A sensor plug is locked into its socket by a ring that turns on the plug's nylon shroud and screws in with an M8x1 outside thread. Taking the plug's tip as zero, the shroud has a rim 6.8 mm across up to 1.2 mm, and is 6.25 mm behind it. A soft grip, 8.5 mm across, is moulded on later and starts at 13.2 mm. The ring is slid on from behind before that, and must afterwards turn freely yet stay captive. Fingers tighten it to about 0.3 N m, often in a crowded machine with oily hands. We need 40,000 a year.

The wall is the difficulty. The thread's root is 6.77 mm and the shroud 6.25 mm. A 6.35 mm bore gives 0.05 mm of clearance all round and leaves 0.21 mm of metal. That calls for brass rather than plastic: 0.3 N m presses with roughly 190 N on π/4 × (6.77² − 6.35²) = 4.3 mm², or 44 MPa.

The ring is 11 mm long, from 1.2 to 12.2 mm. The shroud's rim is wider than its bore and stops it in front; the soft grip stops it behind, after 1 mm of free travel.

The thread takes the first 5.1 mm. The rest is a knurled grip of 9.2 mm, slightly proud of the 8.5 mm body behind it, so that oily fingers find and turn it. Free-cutting brass is turned, knurled and threaded from bar, then nickel plated.

The part in FreeCAD (millimetres):

```python
"""Plug coupling."""

import FreeCAD as App
import Part
from FreeCAD import Vector

EDGE = 0.4
INSERT_RIM_L = 1.2
COUPLING_THREAD, COUPLING_PITCH, COUPLING_BORE = 8, 1, 6.35  # shroud and coupling share the 0.6 of radius between the shroud's own bore, 5.5 across, and the thread's root
KNURL_D, KNURL_FROM, KNURL_TO = 9.2, 6.3, 12.2


def half_section(*corners):
    """The face to revolve, from its corners as (diameter, length)."""
    points = [Vector(d / 2, 0, z) for d, z in corners]
    return Part.Face(Part.makePolygon(points + points[:1]))


coupling = half_section(
    (COUPLING_BORE, INSERT_RIM_L), (COUPLING_THREAD - COUPLING_PITCH, INSERT_RIM_L), (COUPLING_THREAD, INSERT_RIM_L + COUPLING_PITCH / 2),
    (COUPLING_THREAD, KNURL_FROM), (KNURL_D - 2 * EDGE, KNURL_FROM), (KNURL_D, KNURL_FROM + EDGE), (KNURL_D, KNURL_TO - EDGE),
    (KNURL_D - 2 * EDGE, KNURL_TO), (COUPLING_BORE, KNURL_TO)).revolve(Vector(0, 0, 0), Vector(0, 0, 1), 360)

result = coupling
Part.show(result)
```
